- Two of these sit in the front of a burette's readout, 17.5 mm left and right of its middle. Each passes a finger's push to a switch.
- Datum: the circuit board's front face; forward is positive.
- Switch: sealed to IP67, with a round button 3.5 mm across, its top at +5.0 and its centre 0.7 mm above the key's. It clicks at 3.2 N and moves 0.25 mm.
- Shell: an oval hole, 14.3 mm wide and 9.9 mm high, whose rear rim is at +6.8 and about 1.5 mm wide. The key goes in from behind and mustn't fall out forward.
- The shell's outside is a barrel of about 29 mm radius at the key. Its level axis is 10.4 mm behind the datum and 19 mm above the key's centre.
- The key mustn't rest on the switch.
- Wet fingers, splashes.
- 6,000 a year.

The key floats between shell and switch, so its length decides the feel. Its back lies at +5.4, which leaves 0.4 mm of free play before the button. Two ears, 1.4 mm thick, reach behind the hole's rim and keep it in. The whole press is 0.4 + 0.25 = 0.65 mm.

Its face is part of a cylinder of 29.9 mm radius about the barrel's own axis. It stands 0.9 mm proud at the middle, so a finger finds it and can still push it home.

The oval is 14 x 9.6 mm, nearly 0.2 mm clear all round at the rim, and shrinks slightly toward the front as draft. It is injection moulded in PP, hollow from behind with 1.2 mm walls, so that the sloping face doesn't sink. An upright rib, 0.5 mm thick at its rear edge, crosses the hollow and presses the button; it is long enough to meet the button although that sits 0.7 mm off centre. With its draft, the rib thickens to about 0.7 mm where it meets the 1.2 mm face. A rib of 1.1 mm at the rear would reach about 1.3 mm there, and leave a sink line.

The gap round the key is open, so splashes get in behind it. The switch is sealed against them, but its soldered pins and the board around it are bare. The board must be lacquered after soldering, with the buttons kept free.

The model, in CadQuery:

```python
"""Key.

Origin: the middle of its back, at +5.4 from the board; x right, y up, z forward.
The constants in _Y and _Z are places in the burette, where forward is -y and up is +z; POD is the shell's barrel.
"""

import cadquery as cq

POD_Y = -17
POD_R = 29.5
KEY_Z = -19
KEY_W = 14
KEY_H = 9.6
KEY_EAR = 1.4
KEY_PLAY = 0.4
BOARD_Y = -27.4
SWITCH_H = 5
KEY_BACK = BOARD_Y - SWITCH_H - KEY_PLAY


def form(inset):
    """The key's leaning oval body, drawn in by the inset."""
    a, b = KEY_W / 2 - inset, KEY_H / 2 - inset
    lean = 0.3
    barrel = (
        cq.Workplane("YZ", origin=(-10, -KEY_Z, KEY_BACK - POD_Y))
        .circle(POD_R + 0.4 - inset)
        .extrude(20)
    )
    return (
        cq.Workplane("XY")
        .ellipse(a, b)
        .workplane(offset=12)
        .ellipse(a - lean, b - lean)
        .loft(combine=True)
        .intersect(barrel)  # its face follows the barrel
    )


rib = (
    cq.Workplane("XZ")
    .polyline([(-0.25, 0), (0.25, 0), (0.45, 12), (-0.45, 12)])  # thin, so that the face doesn't sink
    .close()
    .extrude(5, both=True)
)
hollow = form(1.2).cut(rib)  # this rib presses the switch
key = form(0).cut(hollow)

for s in (-1, 1):
    ear = cq.Workplane("XY").box(2.6, 2.7, KEY_EAR, centered=(True, False, False))
    key = key.union(ear.translate((s * (KEY_W / 2 + 0.3), -0.5, 0)))

result = key
```
